One handle per source shows and works its contacts, by motor or by hand. It swings 30° outward to close. It stands over live 480 V parts.

From its pivot, outward and forward:
- Pivot: a 10 mm pin between frame plates 64 mm apart.
- Toggle roller: on a 10 mm pin, 55 mm from the pivot, 28° forward of outward with the source open. Its hub is 42 mm long. Closed, it pushes back with 1.2 kN.
- Motor rod: a 10 mm cross pin, 60 mm long, in a rod end 36 mm across. At rest it is 38 out and 70 forward, and it moves 46.3 mm each way, in and out, with up to 500 N.
- Cover: 39 forward, with 15 mm slots centred 26.25 mm each side.

Outward rod travel closes this source. Inward travel must lock the handle open. By hand it needs about 22 N m, with at most 200 N, and must draw the rod along. 1,200 a year.

The rod end and roller lie in the middle, so the handle has two legs, 63 mm over their outsides, joined by a grip. It is compression moulded in SMC, which insulates the hand.

An L slot in each leg does both jobs of the rod. Outward, the pin pushes the upright arm and swings the handle. Inward, it slides along the level arm, which is 10.3 mm high for the 10 mm pin, so the handle can't turn. A lead of 3 mm in 14 mm at the inner corner lets the hand draw the rod along without jamming.

The grip is 160 mm forward of the pivot: 22 N m / 0.16 m = 140 N, under the 200 N limit. It is cored from both ends to about 10 mm of wall, close to the legs' thickness, so that most of it cures evenly. Under the grip, where it runs into the legs, up to 17 mm stays solid: this cures last and sets the time in the mould.

The roller's load puts 600 / (10 x 10) = 6 MPa on each leg's hole. A slide forms the gap between the legs. The slots are milled and the holes reamed through both legs together, so that they line up.

CAD program (build123d, mm):

```python
"""Handle. Two legs and a grip, parted at x = 0. The rod's pin works it in the upright arm of an L slot, and locks it open in the level arm.
The slots and the rod's bushes run on a film of contact grease."""

from math import cos, radians, sin, tan
from build123d import *

def turned(point, angle, about=(0, 0)):
    """A point given from a pivot, turned about that pivot."""
    c, s = cos(radians(angle)), sin(radians(angle))
    return about[0] + point[0] * c - point[1] * s, about[1] + point[0] * s + point[1] * c


HEIGHT = 1727
DRAFT = 0.5
HANDLE = (128, 158)
SWING, PAST_CENTRE, CRANK, PIN = 30, 2, 55, 10
GRIP, GRIP_D, GRIP_LONG = (14, 160), 30, 66
LEG_IN, LEG_OUT = 21, 31.5
KNEE_ANGLE = SWING - PAST_CENTRE
ROD_Z = 228
DRIVE_Y = 166
DRIVE = (DRIVE_Y - HANDLE[0], ROD_Z - HANDLE[1])
STROKE = DRIVE[0] / cos(radians(SWING)) + DRIVE[1] * tan(radians(SWING)) - DRIVE[0]
SLOT_PLAY, LOST_MOTION = 0.3, 1.5
SLOT_LEAD = (3, 14)  # depth, height: a lead at the slot's inner corner, by which the hand draws the rod along


def outline(plane, points):
    """A polygon; a corner with a third number is rounded to that radius."""
    if sum(a[0] * b[1] - b[0] * a[1] for a, b in zip(points, points[1:] + points[:1])) < 0:
        points = points[::-1]
    with BuildSketch(plane) as shape:
        Polygon(*[p[:2] for p in points], align=None)
        for p in points:
            if len(p) == 3:
                fillet(shape.vertices().sort_by_distance((*p[:2], 0))[0], p[2])
    return shape.sketch


def circles(plane, centres, d=None):
    """Circles of diameter d, or each of the diameter that follows its centre."""
    with BuildSketch(plane) as shape:
        for centre in centres:
            with Locations(centre[:2]):
                Circle((d or centre[2]) / 2)
    return shape.sketch


THROUGH = dict(amount=HEIGHT, both=True, mode=Mode.SUBTRACT)


def handle_gap():
    """The room between a handle's legs, in x and z."""
    top = GRIP[1] - GRIP_D / 2 - 1.5
    side = [(LEG_IN + 1.5, -60), (LEG_IN - 1, top, 5)]
    return outline(Plane.XZ, side + [(-p[0], *p[1:]) for p in side[::-1]])


machined = True

y, z = DRIVE
knee = turned((CRANK, 0), KNEE_ANGLE)
r, low, high = PIN / 2, z - (PIN + SLOT_PLAY) / 2, z + (PIN + SLOT_PLAY) / 2
push, pull, end, crown = y + r, y - r - LOST_MOTION, y - STROKE - r, turned((y + STROKE, z), SWING)[1] + r + 1
lead = [(pull, high + SLOT_LEAD[1], 10), (pull - SLOT_LEAD[0], high, 1)]
slot = [(end, low, r), (push, low, r), (push, crown, r), (pull, crown, r), *lead, (end, high, r)]
leg = [(-14, -19, 13), (knee[0] + 12, knee[1] - 7, 11), (y + 14, z + 42, 20), (GRIP[0] + 12, GRIP[1]), (GRIP[0] - 12, GRIP[1]), (y - STROKE - 14, z, 30)]
with BuildPart() as handle:
    extrude(outline(Plane.YZ, leg), LEG_OUT, both=True, taper=DRAFT)
    grip = [(0, 0), (0, GRIP_D / 2), (GRIP_LONG / 2, GRIP_D / 2 - 0.3, 2), (GRIP_LONG / 2, 0)]
    core = [(4, 0), (4, 4.5), (GRIP_LONG / 2, 5), (GRIP_LONG / 2, 0)]
    for s in (1, -1):
        for half, mode in ((grip, Mode.ADD), (core, Mode.SUBTRACT)):
            revolve(outline(Plane.XZ.offset(-GRIP[0]), [(s * p[0], GRIP[1] + p[1], *p[2:]) for p in half]), Axis((0, *GRIP), (1, 0, 0)), mode=mode)
    flutes = [turned((GRIP_D / 2 + 0.8, 0), angle, GRIP) for angle in range(0, 181, 45)]
    extrude(circles(Plane.YZ, flutes, 3.6), GRIP_LONG / 2, both=True, taper=-DRAFT, mode=Mode.SUBTRACT)
    extrude(handle_gap(), **THROUGH)
    if machined:
        extrude(outline(Plane.YZ, slot), **THROUGH)
        extrude(circles(Plane.YZ, [(0, 0), knee], PIN), **THROUGH)

result = handle.part
```
